- Back wall of a closed gear case on a mountainboard axle. It ties the motor to the axle's arm and closes the case.
- Datum: axle centre; x toward the motor, z outward from the face that looks at the truck.
- Lid: sits at z = 10; outline of radii 59 mm (at x = 0) and 42 mm (at x = 63), waists R20, wall 5 mm. Twelve M2.5 x 25 bolts reach z = 5: every 45° on r = 56.5 mm (90° to 270°) and on r = 39.5 mm about x = 63 (−90° to 90°), and at (39.3, ±41.2).
- Arm's hub: 29.94 mm pilot from z = 0 to 10, 49 mm flange seated at z = 10, four M4 bolts on a 41 mm circle, at 45° to x.
- Motor adapter: 79 mm disc on z = 0, with a 26.85 mm spigot 2 mm high; four M3 bolts on a 55 mm circle, the first on x. It must stop at x = 63 and back off by 2 mm.
- A 25.2 mm pinion enters from the motor's side. The large gear turns above z = 14.
- Torque: 15 N m between hub and motor. Wet, muddy. 400 a year.

The plate has to hold two centres apart to within the gears' backlash, so it is 10 mm of 6061-T6, milled with bore and slot in one set-up on the case side.

The motor slot is 27 mm wide, enough for the pinion. Its inner end lies where the spigot touches at x = 63.0, so pushing the adapter home sets the mesh. The M3 bolts run in slots of the same travel, with seats sunk to z = 7, well below the gear.

The hub's bolts come from the truck's side, in counterbores 4.5 mm deep. A register 1 mm high and 2.4 mm wide stands 0.15 mm inside the lid's wall and locates it.

To save mass, the case side is recessed by 2 mm inside the register, except for a pad under the hub. Pockets 5 mm deep in the other face leave a 3 mm floor there.

CAD program (CadQuery, mm):

```python
"""Baseplate."""

from math import cos, radians, sin, sqrt
import cadquery as cq

CLEAR = {2.5: 2.7, 3: 3.4, 4: 4.5, 5: 5.3}
PITCH = {2.5: 0.45, 3: 0.5, 4: 0.7, 5: 0.8}
COUNTERBORE_D = 7.5  # for an M4 cap head
MODULE = 1.5
PINION_TEETH = 14
WHEEL_TEETH = 70
CENTRES = MODULE * (PINION_TEETH + WHEEL_TEETH) / 2
BIG_R, SMALL_R, WAIST_R = 59, 42, 20
BASE_T, BASE_CHAMFER = 10, 1
POCKET_DEPTH, POCKET_R, POCKET_CORNER_R, POCKET_RIB = 5, 52.5, 3.5, 4
LENS_AT, LENS_R = (5, 60), 32
HUB_PAD_R = 26
REGISTER_H, REGISTER_W, REGISTER_PLAY, RECESS_DEPTH = 1, 2.4, 0.15, 2
MOTOR_SLOT_W, MESH_TRAVEL = 27, 2  # the pinion passes through; the slot's inner end stops the adapter's spigot at the true centres, and from there the motor can only be backed off
SLOT_SEAT_Z, SLOT_SEAT_W = 7, 7.5
HUB_BOLT_CIRCLE, HUB_BOLT_SEAT_Z = 41, 4.5
LID_THREAD_DEPTH, LID_DRILL_DEPTH = 5.8, 7.3
HUB_PILOT_D = 30
PILOT_LEAD_IN = 0.6
ADAPTER_BOLT_CIRCLE = 55
ADAPTER_PLAY = 0.15
LID_WALL = 5
LID_BOLT_STEP = 45
WAIST_BOLT_ANGLE = -120


def polar(r, angle, x=0):
    return (x + r * cos(radians(angle)), r * sin(radians(angle)))


def ring_of(circle, count, start=0, x=0):
    return [polar(circle / 2, start + k * 360 / count, x) for k in range(count)]


HUB_BOLTS = ring_of(HUB_BOLT_CIRCLE, 4, 45)
ADAPTER_BOLTS = ring_of(ADAPTER_BOLT_CIRCLE, 4)
WAIST_X = (CENTRES**2 + (BIG_R + WAIST_R) ** 2 - (SMALL_R + WAIST_R) ** 2) / (2 * CENTRES)
WAIST_Y = sqrt((BIG_R + WAIST_R) ** 2 - WAIST_X**2)
WAIST_BOLT = cq.Vector(WAIST_X, WAIST_Y) + cq.Vector(*polar(WAIST_R + LID_WALL / 2, WAIST_BOLT_ANGLE))
LID_BOLTS = [(WAIST_BOLT.x, WAIST_BOLT.y), *[polar(BIG_R - LID_WALL / 2, k * LID_BOLT_STEP) for k in range(2, 7)],
             (WAIST_BOLT.x, -WAIST_BOLT.y), *[polar(SMALL_R - LID_WALL / 2, k * LID_BOLT_STEP, CENTRES) for k in range(-2, 3)]]


def level(z):
    return cq.Workplane("XY", origin=(0, 0, z))


def pear(inset=0, z=0):
    """The case's outline, or a line that far inside it."""
    big = (BIG_R - inset) / (BIG_R + WAIST_R)
    small = (SMALL_R - inset) / (SMALL_R + WAIST_R)
    big_x, big_y = WAIST_X * big, WAIST_Y * big
    small_x, small_y = CENTRES + (WAIST_X - CENTRES) * small, WAIST_Y * small
    return (
        level(z)
        .moveTo(big_x, -big_y)
        .threePointArc((inset - BIG_R, 0), (big_x, big_y))
        .tangentArcPoint((small_x, small_y), relative=False)
        .threePointArc((CENTRES + SMALL_R - inset, 0), (small_x, -small_y))
        .tangentArcPoint((big_x, -big_y), relative=False)
        .close()
    )


def base_pockets():
    """Lightening pockets in the face that looks at the truck: two lenses, and a sector behind the axle."""
    lenses = [(LENS_AT[0], side * LENS_AT[1]) for side in (-1, 1)]
    lens = (
        cq.Sketch()
        .push(lenses)
        .circle(LENS_R)
        .reset()
        .circle(POCKET_R, mode="i")
        .vertices()
        .fillet(POCKET_CORNER_R)
        .reset()
    )
    rear = (
        cq.Sketch()
        .circle(POCKET_R)
        .push(lenses)
        .circle(LENS_R + POCKET_RIB, mode="s")
        .reset()
        .circle(HUB_PAD_R, mode="s")
        .push([(POCKET_R, 0)])
        .rect(2 * POCKET_R, 3 * POCKET_R, mode="s")
        .reset()
        .vertices()
        .fillet(POCKET_CORNER_R)
        .reset()
    )
    return cq.Workplane("XY").placeSketch(lens, rear).extrude(POCKET_DEPTH)


def base_recess():
    return (
        pear(LID_WALL + REGISTER_PLAY + REGISTER_W, BASE_T)
        .extrude(-RECESS_DEPTH)
        .cut(level(BASE_T).circle(HUB_PAD_R).extrude(-RECESS_DEPTH))
    )


def mesh_slots(places, width, z=0):
    return (
        level(z)
        .pushPoints([(CENTRES + (ADAPTER_PLAY + MESH_TRAVEL) / 2 + x, y) for x, y in places])
        .slot2D(MESH_TRAVEL + width, width)
        .extrude(BASE_T)
    )


# the register that locates the lid
register = (
    pear(LID_WALL + REGISTER_PLAY, BASE_T)
    .extrude(REGISTER_H)
    .cut(pear(LID_WALL + REGISTER_PLAY + REGISTER_W, BASE_T).extrude(REGISTER_H))
)

base = (
    pear()
    .extrude(BASE_T)
    .faces("<Z")
    .edges()
    .chamfer(BASE_CHAMFER)
    .union(register)
    .cut(base_recess())
    .cut(base_pockets())
    .copyWorkplane(level(BASE_T))
    .pushPoints([(0, 0)])
    .cskHole(HUB_PILOT_D, HUB_PILOT_D + 2 * PILOT_LEAD_IN, 90, depth=BASE_T)
    .cut(mesh_slots([(0, 0)], MOTOR_SLOT_W))
    .cut(mesh_slots(ADAPTER_BOLTS, CLEAR[3]))
    .cut(mesh_slots(ADAPTER_BOLTS, SLOT_SEAT_W, SLOT_SEAT_Z))
    .cut(level(0).pushPoints(HUB_BOLTS).circle(CLEAR[4] / 2).extrude(BASE_T))
    .cut(level(0).pushPoints(HUB_BOLTS).circle(COUNTERBORE_D / 2).extrude(HUB_BOLT_SEAT_Z))
    .cut(level(BASE_T).pushPoints(LID_BOLTS).circle(2.5 / 2).extrude(-LID_THREAD_DEPTH))
    .cut(level(BASE_T).pushPoints(LID_BOLTS).circle((2.5 - PITCH[2.5]) / 2).extrude(-LID_DRILL_DEPTH))
)

result = base
```
